Each motor housing of a spraying drone shows a position light to the pilot. Two small lamps inside shine outward; this part covers them.

- The housing's lower half is a round cup, 76 mm across at its upper edge and narrowing downward by 2° a side, with a wall of about 2.5 mm.
- Its window is cut down from that edge: 34 mm wide at the top, 12 mm deep, with sides that lean in by 5°. The upper half of the housing closes it from above.
- The lamps end 17 mm from the housing's axis, 11 mm to either side of the middle and 4.5 mm below the edge.
- The light should look like one patch from a wide angle.
- Sun, hosing, crop chemicals, -20 to 50 °C, knocks in transport.
- 8,000 a year.

Two point lamps have to read as one patch, so the plastic itself must scatter light. I use diffusing polycarbonate, which also takes knocks in the cold, in a UV-stabilised grade, as the plain one yellows and grows brittle in the sun. How it stands up to the crop chemicals is still to be tested.

The lens is a curved piece of wall that follows the cup. It stands 0.6 mm proud of it, is 3 mm thick at the top and 2.4 mm at the bottom, and leans with the cup's side. Its edges have the window's 5° lean with 0.1 mm of play a side, so it drops in from above and is bonded there. It doesn't wedge: its edges would touch only 1.1 mm further down, and the window's sill stops it first. A fixture must centre it and hold it 0.6 mm proud, with its top flush with the cup's edge, while the adhesive sets. The housing's upper half then shuts it in.

The lens is 11.7 mm high in a window 12 mm deep, and adhesive fills the 0.3 mm gap below. At the full 12 mm there would be no room for adhesive under it or for tolerances, and the upper half would bear on it.

It is injection moulded and gated on its outer face. There are no clips or screws.

The part in CadQuery (millimetres):

```python
"""Lamp lens."""

import math

import cadquery as cq

POD_D = 76
LENS_W, LENS_H = 34, 12  # the window
SILL_GAP = 0.3  # room for adhesive under the lens


def lens_window(play):
    """The window's outline at z = 0, narrowing downward by 5 degrees a side."""
    top = LENS_W / 2 - play
    bottom = top - LENS_H * math.tan(math.radians(5))
    return (
        cq.Workplane("YZ", origin=(28, 0, 0))
        .polyline([(-top, 0), (top, 0), (bottom, -LENS_H), (-bottom, -LENS_H)])
        .close()
        .extrude(45 - 28)
    )


r = POD_D / 2
lens = (
    cq.Workplane("YZ")
    .polyline([(r - 2.4, 0), (r + 0.6, 0), (r + 0.2, SILL_GAP - LENS_H), (r - 2.2, SILL_GAP - LENS_H)])
    .close()
    .revolve(360, (0, 0, 0), (0, 1, 0))
    .intersect(lens_window(0.1))
)

result = lens
```
